- Sits inside the door of a wafer box and presses 25 wafers back into grooves as the door shuts.
- Datum: middle of the door's face; depths count inward, y is up.
- Wafers: 300 x 0.775 mm, 128 g, pitch 10, centred on the door. Seated, their axis is 169.5 deep. They arrive 3.5 mm nearer and 2.1 mm off height, up or down.
- Push wanted: about 4 N on each, spread over its front edge within x ±35. In a 30 g drop each wafer pushes with 38 N, and door ribs at x ±11, 13.5 deep, then help.
- Door ledges: x ±56.2 to ±57.5, 6 deep, with a fence outside them. The fence has gaps 18.1 long at y ±33 and 18.8 long at y ±94. Heads over the gaps start at x ±60.5, 8.5 deep.
- Only the wafer's edge may be touched. Renewable by hand.
- 70 °C, washed, 100,000 a year.

Wafers differ a little, so each gets its own spring: a bar 2.2 mm thick and 7.2 mm wide between two common rails. One moulding keeps all 25 in pitch.

Each bar bows toward its wafer and carries two pads, at x 12 to 31 on either side, that lie along the wafer's edge. The pads have V grooves with 45 degree flanks and mouths of ±3.8 mm. They catch a wafer 2.1 mm off height and centre it, and touch nothing but its edge. The V roots stand 1.5 mm into the seated wafer's outline. That bends the bar and should give about 4 N, to be tested.

Eight tabs, 18 mm long, sit in the fence gaps under the heads. The middle ones have only 0.05 mm of play at each end and keep the bars in line with the wafers.

It is injection moulded PC, unfilled, so nothing abrasive meets the silicon. The parting line follows the bars' door side, clear of the V pads.

The model, in build123d:

```python
"""Retainer. A spring bar with two V pads for each wafer, between two rails with tabs.
Drawn from the middle of the door's face, with z pointing out of the box, so that depths are negative z."""

from math import sqrt
from build123d import *

DRAFT = 0.6
FACE = 166
WAFER_R = 150
SLOTS = 25
PITCH = 10
SEAT = 3.5
BAR, BAR_Z, PAD_X, RAIL_X = 2.2, 6, (12, 31), (48.5, 57.5)  # retainer: bar, its depth, V pads, rails
TAB_X, TABS, TAB_L = 61.5, (-94, -33, 33, 94), 18
V_DEPTH, PRELOAD = 3.8, 1.5  # the pads' V roots stand so far into the seated wafers, which gives about 4 N on each
SIDES = (1, -1)
DIMPLED = [(s * sum(RAIL_X) / 2, y, 2.4 - BAR_Z) for y in TABS for s in SIDES]


def bar_line():
    """The door side of a retainer bar, from the middle out: it bows back to a pad that lies along the seated wafer's edge."""
    pad = [(x, sqrt(WAFER_R**2 - x**2) - FACE - SEAT + BAR - PRELOAD) for x in PAD_X]
    return [(0, -BAR_Z - 2), (5, -BAR_Z - 2), *pad, (PAD_X[1] + 5, -BAR_Z - 1.5), (PAD_X[1] + 8, -BAR_Z), (TAB_X, -BAR_Z)]


line, end = bar_line(), PITCH * SLOTS / 2
(x0, z0), (x1, z1) = line[2:4]
thick = BAR + V_DEPTH
inner = [(TAB_X, -BAR_Z - BAR), (x1 + 8.6, -BAR_Z - BAR), (x1 + 6.9, -BAR_Z - 3), (x1 + 2, z1 - 1), (x1, z1 - thick),
         (x0 - 1, z0 - thick), (x0 - 1.8, z0 - 1.2), (3.8, -BAR_Z - 2 - BAR), (0, -BAR_Z - 2 - BAR)]
with BuildPart() as bar:
    with BuildSketch(Plane.XZ):
        Polygon(*line, *inner, align=None)
    extrude(amount=PITCH / 2, both=True)
    with BuildSketch(Plane.XY.offset(-BAR_Z)):
        half = [(-5, 3.6), (6, 3.6), (x0 - 2, 4.6), (x1 + 2, 4.6), (x1 + 4, 3.6), (RAIL_X[0] + 1, 3.6)]
        Polygon(*half, *[(x, -y) for x, y in reversed(half)], align=None)
    extrude(amount=25, dir=(0, 0, -1), taper=DRAFT, mode=Mode.INTERSECT)
    with BuildSketch(Plane((x0, 0, z0), (0, 1, 0), (x1 - x0, 0, z1 - z0))):  # V for the wafer's edge
        Polygon((0, -BAR), (-V_DEPTH - 1, -thick - 1), (V_DEPTH + 1, -thick - 1), align=None)
    extrude(amount=25, both=True, mode=Mode.SUBTRACT)
with BuildPart() as part:
    with GridLocations(0, PITCH, 1, SLOTS):
        add(bar.part)
    with BuildSketch(Plane.XY.offset(-BAR_Z)):
        with Locations((RAIL_X[0], 0)):
            Rectangle(RAIL_X[1] - RAIL_X[0], 2 * end + 6, align=(Align.MIN, Align.CENTER))
        with Locations(*[(TAB_X, y) for y in TABS]):
            Rectangle(5, TAB_L, align=(Align.MAX, Align.CENTER))
    extrude(amount=-BAR)
    mirror(about=Plane.YZ)
    with Locations(*DIMPLED):
        Sphere(3, mode=Mode.SUBTRACT)

result = part.part
```
